Please design the shaft of a small DC motor that turns at up to 20,200 rpm in both directions.

All positions are from the mounting face, rearward positive. Oiled bushes with 2.305 mm bores sit from -1.7 to 1.8 and from 36 to 39. Between them come a brass spacer (2.25 to 5.7) and a steel lamination pack (5.7 to 22.7), both with 2.3 bores and both held by grip alone. A brittle moulded commutator with a 2.32 bore follows, from 22.7 to 35.05, and is glued. In front, customers press on pinions made for 2.3 mm shafts; they need at least 6 mm of shaft beyond the pilot, whose face is at -2.6.

Stall torque is 80 mN m. A pinion adds 5 N sideways at -7.8. Yearly need: 2,000,000.

The bushes ask for a hard, smooth journal and the pack for a grip, so one plain diameter won't do. I cut 100Cr6 wire to length, knurl it, harden it and grind the journals to 2.29 mm. That leaves 0.015 of running play.

A straight knurl with 2.38 mm crests runs from 2.5 to 22.7, under the spacer and the pack only. It is 0.08 larger than their 2.3 bores, so it bites 0.04 a side. The stall torque is 67 N at its radius, spread over 17 mm of pack. The commutator's seat stays plain, because a knurl would crack it.

The shaft is 50 mm long. It starts at -9.8, which gives a pinion 7.2 mm, and ends 1.2 past the rear bush. Both ends are rounded by 0.5, so they enter pinions and bushes without scraping.

Stresses are low: 33 MPa in bending at the front bush and 34 MPa in torsion.

The model, in FreeCAD:

```python
"""Shaft. z = 0 is its front end, 9.8 in front of the mounting face, and z runs rearward."""

import FreeCAD as App
import Part
from FreeCAD import Vector

LEAD_IN = 0.3
STOP_AT = 4.2
MAGNET_L = 20
SHAFT_D, SHAFT_OUT, SHAFT_TIP_R = 2.3, 9.8, 0.5  # takes the 380 frame's press-on pinions
SHAFT_L, SHAFT_UNDER = 50, 0.01  # ground to f6
KNURL_D, KNURL_AT = 2.38, 2.5  # the crests of a straight knurl under the spacer and the core
SHEET_T = 0.5
SHEETS = 34
JOURNAL_D = SHAFT_D - SHAFT_UNDER
CORE_L = SHEETS * SHEET_T
CORE_AT = STOP_AT + (MAGNET_L - CORE_L) / 2
COMM_AT = CORE_AT + CORE_L
KNURL_L = COMM_AT - KNURL_AT


def turned(corners):
    """A body of revolution about z from corners (radius, z)."""
    points = [Vector(x, 0, z) for x, z in corners]
    face = Part.Face(Part.makePolygon(points + points[:1]))
    return face.revolve(Vector(0, 0, 0), Vector(0, 0, 1), 360)


r, start = JOURNAL_D / 2, SHAFT_OUT + KNURL_AT
end = start + KNURL_L
shaft = turned([(0, 0), (r, 0), (r, start), (KNURL_D / 2, start + LEAD_IN), (KNURL_D / 2, end - LEAD_IN),
                (r, end), (r, SHAFT_L), (0, SHAFT_L)])
rims = sorted([e for e in shaft.Edges if isinstance(e.Curve, Part.Circle)], key=lambda e: e.CenterOfMass.z)
shaft = shaft.makeFillet(SHAFT_TIP_R, [rims[0], rims[-1]])

result = shaft
Part.show(result)
```
